- Joins a robot's last reducer to whatever tool the user fits.
- Reducer side (datum face): carrier 112 mm across, with a centring recess of 40 mm, 4 deep; twelve M8 threads on a 99 mm circle, the first at 15°; a 6 mm hole on the same circle at 0°, for the flange's clocking pin. The carrier's 28 mm bore is open to the reducer's grease, and the flange must close it.
- Round the carrier, the reducer's lip seal and case stand still, 4 mm behind the datum.
- Tool side, ISO 9409-1-125-6-M10: rim 160 h8, recess 80 H7, six M10 threads on a 125 mm circle from 30°, pin hole 10 H7 on that circle at 0°.
- The tool face may lie at most 20 mm from the datum, and must be flat, with nothing proud.
- Load: 165 kg, its centre 250 mm ahead and 200 mm off the axis; torque up to 1.5 kN m at peak.
- Tools are changed often. Spatter and splashing water.
- 400 a year.

The threads are used again and again and the torque is high, so the flange is 42CrMo4. It is round, so it is turned in two chuckings, then drilled, tapped and reamed.

The reducer screws set its thickness: 7 mm under the head, 8 mm of M8 head and 1 mm to spare make 16 mm. All twelve heads then lie below the tool face, and the M10 threads are 16 mm long, 1.6 diameters.

Twelve screws at about 25 kN hold 12 × 25 × 0.12 × 0.0495 = 1.8 kN m by friction, above the 1.5 kN m peak. The M10 threads fall midway between the M8 counterbores, which leaves 7 mm of steel between them.

A spigot of 39.92 mm, 3 mm high, centres the flange in the carrier. The tool's recess is 7 mm deep, and the tool's pin hole goes right through. The middle stays solid and, with liquid gasket on the joint, keeps the grease in.

The M10 threads are open at the rear, over the reducer's seal and case. A tool screw that reaches more than 20 mm into the flange strikes them, so the user's manual must allow 16 mm at most.

The model, in build123d:

```python
"""Tool flange.

z runs along its axis from the wrist centre: the datum face lies at z = 209, the tool face at z = 225. x points to the pin holes, at 0 degrees.
Many of the sizes and sets below belong to other parts of the robot and its welding gun, and do not shape this one.
"""

import math
from dataclasses import dataclass, replace
from types import SimpleNamespace as Sizes
from build123d import *

SHOULDER_X, SHOULDER_Z = 320, 650  # J2 from the J1 axis and from the floor
ARM_LENGTH, ELBOW_OFFSET, FOREARM_LENGTH, FLANGE_X = 1160, 300, 1145, 225
SWING, LEAN, RISE, TILT = 14, 34.5, 25.5, 25.5  # J1; lower arm back from upright; forearm above level; J5 down
LEAD = 1
SLIP = 0.08
WASHERS = {8: (8.4, 18, 2), 10: (10.5, 20, 2), 12: (13, 24, 2.5), 16: (17, 30, 3)}  # under heads that bear on soft metal: ISO 7089, 300 HV; M8 conical, DIN 6796, drawn pressed flat
G_HALF = 20.955
G_EIGHTH = 9.728
PITCH = {3: 0.5, 4: 0.7, 5: 0.8, 6: 1, 8: 1.25, G_EIGHTH: 0.907, 10: 1.5, 12: 1.75, 14: 1.5, 16: 2, G_HALF: 1.814}  # M14 x 1.5 takes the grease plugs
CLEARANCE = {3: 3.4, 4: 4.5, 5: 5.5, 6: 6.6, 8: 9, 10: 11, 12: 13.5, 16: 17.5}
COUNTERBORE = {4: 8.5, 5: 9.5, 6: 11, 8: 15, 10: 18, 12: 20, 16: 30}
STEPPED_SHANK = 8
BASE_TOP = 190
HOOD_TOP = 228
RING_FLOOR = 170
RING_SEAT = 200
RING_BAND = 258
TURRET_FACE = 315
J2_FACE_Y = 48
STOP_PIVOT_X = -368
J1_ZERO, J2_ZERO, J3_ZERO, J3_ZERO_ANGLE = (257, 101.25), (414, 858), (185, -372), 45  # a pin of 8 goes through both links with the turret ahead, the arm upright and the elbow at that angle
J3_FACE_Y = -198
LENS_FLOOR = -232
HUB_BOLT_CIRCLE = 335
LENS_ANGLES = (60, 180, 300)
J3_STOP_PLACE = (-103, 0, -124)
J3_STOP_SLANT = 24
PLATE_FRONT = 123
J4_FACE = 375
PLATE_DOWELS = [(-134, 47), (76, 98)]
FOREARM_D = 150
FOREARM_END = 965
GAUGE_PAD_X = 806
TILT_PAD_X = 138
DRESS_SEAT = -42
NEAR_CHEEK = -100
J5_FACE_Y = -66
J6_FACE = 209
NOSE_D = 172
TOOL_CIRCLE, TOOL_PILOT, TOOL_DOWEL, TOOL_FLANGE_D = 125, 80, 10, 160  # ISO 9409-1-125-6-M10: recess H7, pin hole H7, rim h8
ADAPTER_FRONT = 250
GUN_HALF, SIDE_PLATE, ARM_HALF, INSULATION = 58, 15, 25, 3
YOKE_THICK = GUN_HALF - ARM_HALF - INSULATION
BAR_ZS = (76, -56)
YOKE_PINS, FISH_PINS, SIDE_PINS, BAR_PIN_X = [(972, -87.5), (1056, -87.5)], [(1265, -40), (1322, -40)], [(744, 36), (850, -1)], 358
DOWEL_BUSH = (10, 15)  # insulates each pin of the fixed arm
FISH_THICK = 12
REDUCERS = {
    1: Sizes(carrier=320, body=370, rim=440, case=(12, 127), flange=(75, 115), spigot=115, hole=130, recess=None, section=14, ratio=39, kg=88, rated=4400),
    2: Sizes(carrier=270, body=310, rim=365, case=(23, 148), flange=(88, 123), spigot=123, hole=56, recess=None, section=12, ratio=156, kg=57, rated=4900),
    3: Sizes(carrier=235, body=275, rim=335, case=(15, 153), flange=(105, 135), spigot=135, hole=56, recess=None, section=12, ratio=148, kg=52, rated=4400),
    4: Sizes(carrier=205, body=235, rim=280, case=(12, 105), flange=(65, 85), spigot=85, hole=62, recess=(140, 6), section=11, ratio=45, kg=23, rated=1250),
    5: Sizes(carrier=132, body=166, rim=198, case=(8, 61), flange=(34, 50), spigot=34, hole=44, recess=(68, 10), section=8, ratio=72, kg=9, rated=1000),
    6: Sizes(carrier=112, body=140, rim=NOSE_D, case=(4, 54), flange=(30, 44), spigot=44, hole=28, recess=(40, 4), section=7, ratio=47, kg=6, rated=600),
}


def facing(way, x=0, y=0, z=0):
    """A place whose own z points along way."""
    sign = -1 if way[0] == "-" else 1
    return Location(Plane((x, y, z), (0, 1, 0) if way[1] == "x" else (1, 0, 0), tuple(sign * (way[1] == a) for a in "xyz")))


def polar(radius, angle):
    return radius * math.cos(math.radians(angle)), radius * math.sin(math.radians(angle))


def circle_of(at, d, angles, start=0):
    angles = [360 * k / angles for k in range(angles)] if isinstance(angles, int) else angles
    return [at * Pos(*polar(d / 2, start + a)) for a in angles]


def spots(at, points):
    return [at * Pos(*p) for p in points]


def pair(at, span):
    return spots(at, [(-span / 2, 0), (span / 2, 0)])


def up(z):
    return Pos(0, 0, z)


def turn(angle):
    return Rot(0, 0, angle)


def arm_at(lean):
    return Pos(SHOULDER_X, 0, SHOULDER_Z) * Rot(0, -90 - lean, 0)


def arm_from_elbow(angle):
    """The lower arm in the forearm's frame, with that angle between the two."""
    return up(-ELBOW_OFFSET) * Rot(0, 180 + angle, 0) * Pos(-ARM_LENGTH, 0)


def side_view(frame, *points):
    """Points (x, z[, radius]) of a frame that is turned about y."""
    return [(p.X, p.Z, *rest) for x, z, *rest in points for p in [(frame * Pos(x, 0, z)).position]]


OVER = Rot(180, 0, 0)
BASE, TURRET = turn(-SWING), Location()
ARM = arm_at(LEAN)
ELBOW = ARM * Pos(ARM_LENGTH, 0, 0)
FORE = Pos(ELBOW.position) * Rot(0, -RISE, 0) * up(ELBOW_OFFSET)
WRIST = FORE * Pos(FOREARM_LENGTH, 0, 0)
HAND = WRIST * Rot(0, TILT, 0)
CARRIER_AT = {1: BASE * up(RING_SEAT), 2: facing("-y", SHOULDER_X, J2_FACE_Y, SHOULDER_Z), 3: ELBOW * facing("+y", y=J3_FACE_Y),
              4: FORE * facing("-x", J4_FACE), 5: WRIST * facing("-y", y=J5_FACE_Y), 6: HAND * facing("-x", J6_FACE)}
CASE_AT = {**CARRIER_AT, 1: up(RING_SEAT), 2: ARM * facing("-y", y=J2_FACE_Y), 3: FORE * facing("+y", 0, J3_FACE_Y, -ELBOW_OFFSET), 5: HAND * facing("-y", y=J5_FACE_Y)}
STOP_AT = BASE * Pos(STOP_PIVOT_X, 0)
J3_STOP_AT = Pos(*J3_STOP_PLACE) * Rot(0, -J3_STOP_SLANT, 0)  # in the forearm's frame; x runs along the blow
ALONG = FORE * facing("+x")
BARS_AT = [HAND * up(z) for z in BAR_ZS]


@dataclass
class Screws:
    """A set of screws. Their places lie on the face of the tapped piece, z toward the heads, which bear at grip.

    Screws of the joints and the gun are class 12.9; all go in with thread locker, which also seals those that reach into grease.
    On the gun the M8 are tightened to 12 kN only, the holder's M10 to 20 kN, the M12 on insulating collars to 25 kN and the M16 to 80 kN,
    so that no washer presses more than 210 MPa on aluminium or brass, or 95 MPa on copper. A washer is part of the grip.
    """

    d: int
    length: int
    grip: float
    places: list
    kind: str = "Screw"
    washer: bool = False

    def at(self, *frames):
        return replace(self, places=[frame * p for frame in frames for p in self.places])


def washered(d, length, floor, places, kind="Black screw"):
    """Screws whose washers lie at floor."""
    return Screws(d, length, floor + WASHERS[d][2], places, kind, True)


def both_sides(y, points):
    return [HAND * facing(way, x, side * y, z) for way, side in (("-y", -1), ("+y", 1)) for x, z in points]


HERE = Location()
CARRIER_SCREWS = {
    1: Screws(16, 55, RING_SEAT - RING_FLOOR, circle_of(CARRIER_AT[1] * OVER, 260, 12)),
    2: Screws(16, 55, 32, circle_of(CARRIER_AT[2] * OVER, 224, [q + a for q in range(0, 360, 90) for a in (-20, 0, 20)])),
    3: Screws(12, 55, J3_FACE_Y - LENS_FLOOR, circle_of(CARRIER_AT[3] * OVER, 204, [q + a for q in LENS_ANGLES for a in (-21, -7, 7, 21)])
              + circle_of(CARRIER_AT[3] * OVER, 152, [q + a for q in LENS_ANGLES for a in (-9, 9)])),
    4: Screws(10, 110, 90, circle_of(CARRIER_AT[4], 182, 12, 15)),
    5: Screws(10, 65, 46, circle_of(CARRIER_AT[5], 108, 12, 15)),
    6: Screws(8, 20, 7, circle_of(CARRIER_AT[6] * OVER, 99, 12, 15)),
}
TOOL_SCREWS = washered(10, 30, 12, circle_of(HAND * facing("+x", FLANGE_X), TOOL_CIRCLE, 6, 30))


@dataclass
class Dowels:
    """Pins that stand half in each of two pieces. Their places lie on the joint, z out of the piece that they are pressed into.

    diamonds: which of them have a head that is relieved along its own x, the line to the pilot or round pin that centres the two pieces.
    stepped: their shanks are thicker than their heads.
    """

    d: int
    length: int
    places: list
    diamonds: tuple = ()
    stepped: bool = False

    def seat(self, k):
        return STEPPED_SHANK if self.stepped and k in self.diamonds else self.d


def clocking(at, circle, angle, d=8):
    return Dowels(d, {6: 12, 8: 20}[d], [at * turn(angle) * Pos(circle / 2, 0)], diamonds=(0,))


def round_and_diamond(d, length, places, stepped=False):
    """Pairs of pins; the second of each is relieved toward the first."""
    turned = [at for first, second in zip(places[::2], places[1::2]) for at in (first, Location(Plane(second.position, first.position - second.position, Axis(second).direction)))]
    return Dowels(d, length, turned, tuple(range(1, len(places), 2)), stepped)


RING_DOWEL, WRIST_DOWEL = clocking(BASE * up(BASE_TOP), 500, 11.25), clocking(ALONG * up(FOREARM_END), 164, 45)
CARRIER_DOWELS = {j: clocking(CARRIER_AT[j], *at) for j, at in {1: (260, 15), 2: (224, 135), 3: (204, 0), 4: (182, 0), 5: (108, 0, 6), 6: (99, 0, 6)}.items()}
CASE_DOWELS = {j: clocking(CASE_AT[j] * up(REDUCERS[j].spigot) * (HERE if j == 5 else OVER), *at)
               for j, at in {1: (412, 0), 2: (HUB_BOLT_CIRCLE, -90), 3: (308, 0), 4: (258, 0), 5: (182, 0, 6), 6: (156, 90, 6)}.items()}
YOKE_DOWELS, FISH_DOWELS = Dowels(10, 40, both_sides(ARM_HALF, YOKE_PINS)), round_and_diamond(6, 20, both_sides(ARM_HALF, FISH_PINS), stepped=True)
SIDE_DOWELS = round_and_diamond(6, 20, both_sides(GUN_HALF, SIDE_PINS), stepped=True)
MOTOR_PLATE_DOWELS = round_and_diamond(6, 20, [FORE * facing("-x", PLATE_FRONT, *at) for at in PLATE_DOWELS], stepped=True)
BAR_DOWELS = Dowels(8, 30, both_sides(GUN_HALF, [(BAR_PIN_X, z) for z in BAR_ZS]))  # drawn out by their threads for a gun change, they bring the gun back to its place
ADAPTER_DOWELS = round_and_diamond(8, 20, [p for at in BARS_AT for p in pair(at * facing("+x", ADAPTER_FRONT), 88)])  # they set the bars square, and at the pitch of the side plates' holes
STOP_DOWELS = Dowels(20, 50, pair(STOP_AT * Pos(10, 0, HOOD_TOP) * turn(90), 196))  # they take a stop's blow in shear
STOP_DOWEL_ROOM = 0.25  # in the block's second hole: the first dowel alone locates the block, and a blow brings both to bear
J3_STOP_DOWEL = replace(STOP_DOWELS, places=[FORE * facing("-y", -95, DRESS_SEAT, -137)])


def outline(points):
    """A polygon; a third number rounds that corner."""
    marks = []
    for before, here, after in zip([points[-1], *points[:-1]], points, [*points[1:], points[0]]):
        p = Vector(*here[:2])
        a, b = (Vector(*before[:2]) - p).normalized(), (Vector(*after[:2]) - p).normalized()
        if len(here) > 2 and here[2]:
            half = math.acos(a.dot(b)) / 2
            reach = here[2] / math.tan(half)
            marks.append((p + a * reach, p + (a + b).normalized() * (here[2] / math.sin(half) - here[2]), p + b * reach))
        else:
            marks.append((p,))
    return joined(marks)


def joined(marks):
    edges = []
    for mark, following in zip(marks, [*marks[1:], marks[0]]):
        if len(mark) == 3:
            edges.append(Edge.make_three_point_arc(*mark))
        if (following[0] - mark[-1]).length > 1e-6:
            edges.append(Edge.make_line(mark[-1], following[0]))
    return Face(Wire(edges))


def disc(d, u=0, v=0):
    return Face(Wire.make_circle(d / 2, Plane((u, v, 0))))


def across(axis, at):
    """The sketch plane across an axis: (y, z) for x, (x, z) for y, (x, y) for z."""
    return {"x": Plane.YZ.offset(at), "y": Plane.XZ.offset(-at), "z": Plane.XY.offset(at)}[axis]


def pad(axis, sketch, start, end, draft=0, edge=0):
    """A sketch extruded along an axis; it narrows by draft toward end, where its edge is rounded."""
    way = Vector(*(math.copysign(axis == a, end - start) for a in "xyz"))
    face = across(axis, start) * sketch
    face = face if face.normal_at().dot(way) > 0 else -face
    with BuildPart() as feature:
        extrude(face, abs(end - start), dir=face.normal_at(), taper=draft)
        if edge:
            fillet(feature.faces().sort_by(Axis((0, 0, 0), way))[-1].edges(), edge)
    return feature.part


def spun(profile, axis="z", u=0, v=0):
    """A profile of (radius, place along the axis[, rounding]) revolved about an axis through (u, v)."""
    at = {"x": facing("+x", 0, u, v), "y": facing("+y", u, 0, v), "z": Pos(u, v)}[axis]
    with BuildPart() as feature:
        revolve(at * (Plane.XZ * outline(profile)), Axis(at))
    return feature.part


def rod(d, start, end, axis="z", u=0, v=0):
    return pad(axis, disc(d, u, v), start, end)


def steps(*rows, bore=0, lead=0.5):
    """A turned shaft or sleeve along z from rows (diameter, from, to), with a lead-in on each outer edge."""
    profile, ds = [], [0, *(row[0] for row in rows), 0]
    for (d, a, b), before, after in zip(rows, ds, ds[2:]):
        r = d / 2
        profile += [(r - lead, a), (r, a + lead)] if lead and before < d - 4 else [(r, a)]
        profile += [(r, b - lead), (r - lead, b)] if lead and after < d - 4 else [(r, b)]
    return spun([(bore / 2, rows[0][1]), *profile, (bore / 2, rows[-1][2])])


def seat(d, mouth, floor, axis="z", u=0, v=0, lead=LEAD):
    """The room of a bore, with a lead-in at its mouth."""
    way = math.copysign(lead, floor - mouth)
    return spun([(0, mouth), (d / 2 + lead, mouth), (d / 2, mouth + way), (d / 2, floor), (0, floor)], axis, u, v)


def cut(*shapes):
    add(list(shapes), mode=Mode.SUBTRACT)


def core_drill(d):
    return round(20 * (d - PITCH[d])) / 20


def thread_depth(screws):
    return math.ceil(screws.length - screws.grip + 1.5 * PITCH[screws.d])


def tap(screws, frame=HERE, through=0):
    """Tapped holes, in the piece that stands at frame: blind with the drill's point, or through that depth."""
    r, core, depth = screws.d / 2, core_drill(screws.d) / 2, thread_depth(screws)
    drilled = depth + 2 * PITCH[screws.d]
    hole = rod(screws.d, 0, -through) if through else spun([(0, 0), (r, 0), (r, -depth), (core, -depth), (core, -drilled), (0, -drilled - core * math.tan(math.radians(20)))])
    cut(*(frame.inverse() * at * hole for at in screws.places))


def drill(screws, frame=HERE, sink=0, d=None):
    """Clearance holes through the grip; sink: a counterbore that rises so far from under the head."""
    r, head = (d or CLEARANCE[screws.d]) / 2, COUNTERBORE.get(screws.d, 0) / 2
    head, floor = (WASHERS[screws.d][1] / 2 + 0.5, screws.grip - WASHERS[screws.d][2]) if screws.washer else (head, screws.grip)
    top = [(head, floor), (head, floor + sink)] if sink else []
    hole = spun([(0, 0), (r, 0), (r, floor), *top, (0, floor + sink)])
    cut(*(frame.inverse() * at * hole for at in screws.places))


def ream(piece):
    """The holes of REAMED in that piece; blind ones end in the drill's point."""
    for at, d, depth in REAMED[piece]:
        r = d / 2 - 0.15
        cut(at * spun([(0, 0), (d / 2, 0), (d / 2, -depth), (r, -depth), (r, -depth - 0.6), (0, -depth - 0.6 - r * math.tan(math.radians(20)))]))


def pin_holes(frame, *sets, over=HERE):
    """(place, diameter, depth) in the piece at frame; over turns them into the piece that is lowered onto the pins."""
    return [(frame.inverse() * at * over, s.seat(k) if over is HERE else s.d, s.length / 2 + 0.5) for s in sets for k, at in enumerate(s.places)]


def two_faced_holes(face, thickness, dowels, points):
    """For a plate on each face: the round pins share a through hole, and each diamond pin has a blind one."""
    first, second = (face * Pos(*at) for at in points)
    return [(first, dowels.d, thickness), *((at, dowels.seat(1), dowels.length / 2 + 0.5) for at in (second, second * up(-thickness) * OVER))]


REAMED = {
    "Base": pin_holes(BASE, RING_DOWEL, STOP_DOWELS),
    "Stop block": [(at, d + room, depth) for (at, d, depth), room in zip(pin_holes(STOP_AT, STOP_DOWELS, over=OVER), (0, STOP_DOWEL_ROOM))],
    "J1 ring": [*pin_holes(BASE, CARRIER_DOWELS[1]), *pin_holes(BASE, RING_DOWEL, over=OVER), (Pos(*polar(*J1_ZERO), RING_BAND + 3), 8, 16)],
    "Turret": [*pin_holes(TURRET, CASE_DOWELS[1], CARRIER_DOWELS[2]), (Pos(*polar(*J1_ZERO), TURRET_FACE) * OVER, 8, 60), (facing("+y", J2_ZERO[0], 21, J2_ZERO[1]), 8, 52)],
    "Lower arm": [*pin_holes(ARM, CASE_DOWELS[2], CARRIER_DOWELS[3]),
                  *((facing("+y", x, -70, z), 8, 50) for x, z in side_view(arm_at(0).inverse(), J2_ZERO) + side_view(arm_from_elbow(J3_ZERO_ANGLE).inverse(), J3_ZERO))],
    "J3 stop block": pin_holes(FORE * J3_STOP_AT, J3_STOP_DOWEL, over=OVER),
    "Elbow housing": [*pin_holes(FORE, CASE_DOWELS[3], CASE_DOWELS[4], J3_STOP_DOWEL, MOTOR_PLATE_DOWELS), (facing("+y", J3_ZERO[0], 5, J3_ZERO[1]), 8, 40)],
    "Forearm": [*pin_holes(ALONG, CARRIER_DOWELS[4], WRIST_DOWEL), *((facing("-x", -FOREARM_D / 2 - 7, y, GAUGE_PAD_X), 6, 9) for y in (-18, 18))],
    "Wrist body": [*pin_holes(WRIST, CARRIER_DOWELS[5]), *pin_holes(WRIST, WRIST_DOWEL, over=OVER)],
    "Tilt housing": [*pin_holes(HAND, CASE_DOWELS[5], CASE_DOWELS[6]), *((facing("-y", TILT_PAD_X, NEAR_CHEEK, z), 6, 9) for z in (-26, 26))],
    "Tool flange": pin_holes(HAND * facing("+x"), CARRIER_DOWELS[6]),
    "Gun adapter": pin_holes(HAND, ADAPTER_DOWELS),
    "Gun bar": [*pin_holes(BARS_AT[0], BAR_DOWELS)[::2], *pin_holes(BARS_AT[0], ADAPTER_DOWELS, over=OVER)[:2]],
    "Side plate": [(Pos(*at, SIDE_PLATE), d, SIDE_PLATE) for d, points in ((SIDE_DOWELS.d, SIDE_PINS), (BAR_DOWELS.d, [(BAR_PIN_X, z) for z in BAR_ZS])) for at in points],
    "Yoke plate": [*two_faced_holes(up(YOKE_THICK), YOKE_THICK, SIDE_DOWELS, SIDE_PINS), *((Pos(*at, YOKE_THICK), DOWEL_BUSH[1], YOKE_THICK) for at in YOKE_PINS)],
    "Fixed arm": [*two_faced_holes(facing("-y", y=-ARM_HALF), 2 * ARM_HALF, FISH_DOWELS, FISH_PINS), *((facing("-y", x, -ARM_HALF, z), YOKE_DOWELS.d, 2 * ARM_HALF) for x, z in YOKE_PINS)],
    "Fish plate": [(Pos(*at, FISH_THICK), FISH_DOWELS.d, FISH_THICK) for at in FISH_PINS],
}

at = HAND * facing("+x")
with BuildPart() as flange:
    add(steps((REDUCERS[6].recess[0] - SLIP, J6_FACE - 3, J6_FACE), (TOOL_FLANGE_D, J6_FACE, FLANGE_X)))
    cut(seat(TOOL_PILOT, FLANGE_X, FLANGE_X - 7, lead=0.5), rod(TOOL_DOWEL, J6_FACE, FLANGE_X, "z", TOOL_CIRCLE / 2))
    drill(CARRIER_SCREWS[6], at, sink=10)
    tap(TOOL_SCREWS, at, through=FLANGE_X - J6_FACE)
    ream("Tool flange")

result = flange.part
```
